A robot's motor controllers sit in a closed IP54 box, and five right-hand walls for it are needed a year. Measure from the wall's rear end and from the top of the box's aluminium floor plate. The wall is 900 mm long and meets an end wall at each end. Three M40 panel sockets for the motor cables pass through it at 54, 118 and 710 mm, all 36 mm up. The lid lies on 3 mm foam squeezed to 2, and is held along this side by eight M5 screws at 120 mm pitch, the first 30 mm from the end and all 15 mm inside the wall's outer face. Wiring inside reaches 116 mm above the floor.

The wall has to seal against the lid, so its top edge needs a flat land with threads in it. One bend gives both: 2 mm 5052-H32 sheet, laser cut and folded inward into a 25 mm lip along the full length. This alloy takes the 2 mm inside radius and welds to the aluminium floor.

At 120 mm high, the lip's underside is at 118, just clear of the wiring. Eight 6.4 mm holes in the lip take press-in M5 nuts, because 2 mm of sheet is too thin for a useful thread. At 15 mm from the outer face they leave foam on both sides of each screw.

The socket holes are 40.3 mm, a close clearance for M40, so the socket's flange covers the edge. The lower edge and both ends are plain, for continuous welds that close the box.

The part in build123d (millimetres):

```python
"""Drive box right side. Its outer face lies on x = 0 and its lower edge on y = 0, y is up; z runs rearward from the middle of its length, so its rear end is at z = 450."""

import math
from build123d import *

CLEAR = {3: 3.4, 4: 4.5, 5: 5.5, 6: 6.6, 8: 9, 10: 10.3, 22: 22.3, 25: 25.3, 40: 40.3}
CLINCH_HOLE = {5: 6.4, 6: 8.7}
BOX_YS = (-20, 880)
BOX_T = 2
BOX_H = 120
BOX_LIP = 25
BOX_L = BOX_YS[1] - BOX_YS[0]
BOX_MID = sum(BOX_YS) / 2
LID_INSET = 15
SIDE_NUTS = [120 * (k - 3.5) for k in range(8)]
TERMINAL_H = 36
POWER_CONNECTOR = (40, 38, 72, 21)
MOTOR_SOCKETS = ((34, -1), (690, -1), (98, 1))
X, Y, Z = Vector(1, 0, 0), Vector(0, 1, 0), Vector(0, 0, 1)


def at(origin, z=Z, x=None):
    """The place at origin whose own z, and x if given, point those ways."""
    return Location(Plane(origin, x_dir=x, z_dir=z))


def folded(t, r, inward, *facets):
    """Sheet of thickness t, bent at inside radius r where two facets share an edge. The facets are its sharp outer skin; the first one's metal lies toward inward."""
    rings = [[Vector(p) for p in facet] for facet in facets]
    edges = lambda points: list(zip(points, points[1:] + points[:1]))
    normal = lambda points: sum((a.cross(b) for a, b in edges(points)), Vector()).normalized()
    shared = lambda a, b: [(k, m) for k, (p, q) in enumerate(edges(a)) for m, (u, v) in enumerate(edges(b)) if (p - v).length + (q - u).length < 1e-6]
    if normal(rings[0]).dot(inward) > 0:
        rings[0].reverse()
    bends, setback = [], {}
    for j in range(1, len(rings)):
        if not any(shared(a, rings[j]) for a in rings[:j]):
            rings[j].reverse()
        i, (k, m) = next((i, found[0]) for i in range(j) if (found := shared(rings[i], rings[j])))
        p, q = edges(rings[i])[k]
        along, n, n_next = (q - p).normalized(), normal(rings[i]), normal(rings[j])
        convex, angle = n.cross(n_next).dot(along) > 0, n.get_angle(n_next)
        setback[i, k] = setback[j, m] = (r + t * convex) * math.tan(math.radians(angle / 2))
        bends.append((i, k, j, m, along, n, convex, angle))
    flats = []
    for i, points in enumerate(rings):
        ways = [(q - p).normalized() for p, q in edges(points)]
        turn = [ways[k - 1].cross(ways[k]).dot(normal(points)) for k in range(len(points))]
        flats.append([p + (ways[k - 1] * setback.get((i, k), 0) * -1 + ways[k] * setback.get((i, (k - 1) % len(points)), 0)) / turn[k] for k, p in enumerate(points)])
    solids = [Solid.extrude(Face(Wire.make_polygon(flat)), normal(points) * -t) for flat, points in zip(flats, rings)]
    for i, k, j, m, along, n, convex, angle in bends:
        (p, q), (u, v) = edges(flats[i])[k], edges(flats[j])[m]
        a, b = p + along * max(0, (v - p).dot(along)), q + along * min(0, (u - q).dot(along))
        axis = Axis(a - n * (r + t), along) if convex else Axis(a + n * r, -along)
        solids.append(Solid.revolve(Face(Wire.make_polygon([a, b, b - n * t, a - n * t])), angle, axis))
    return solids[0].fuse(*solids[1:]).clean()


length = BOX_L
lip_length = BOX_L
nuts = SIDE_NUTS
connector = POWER_CONNECTOR
height = TERMINAL_H
places = [BOX_MID - y for y, _ in MOTOR_SOCKETS]

half, lip, under = length / 2, lip_length / 2, BOX_H - BOX_T
edge = [(0, BOX_H, -lip), (0, BOX_H, lip)]
ear = [(BOX_H - 6, lip), (BOX_H - 6, lip + 2), (under, lip + 2), (under, half - BOX_T), (under - BOX_T, half)] * (lip < half) + [(0, half)]
with BuildPart() as wall:
    add(folded(BOX_T, BOX_T, -X, edge + [(0, y, z) for y, z in ear] + [(0, y, -z) for y, z in reversed(ear)], edge + [(-BOX_LIP, BOX_H, lip), (-BOX_LIP, BOX_H, -lip)]))
    for z in places:
        with Locations(at((0, height, z), X)):
            Hole(CLEAR[connector[0]] / 2, 2 * BOX_T)
    with Locations(*[at((-LID_INSET, BOX_H, z), Y) for z in nuts]):
        Hole(CLINCH_HOLE[5] / 2, 2 * BOX_T)

result = wall.part
```
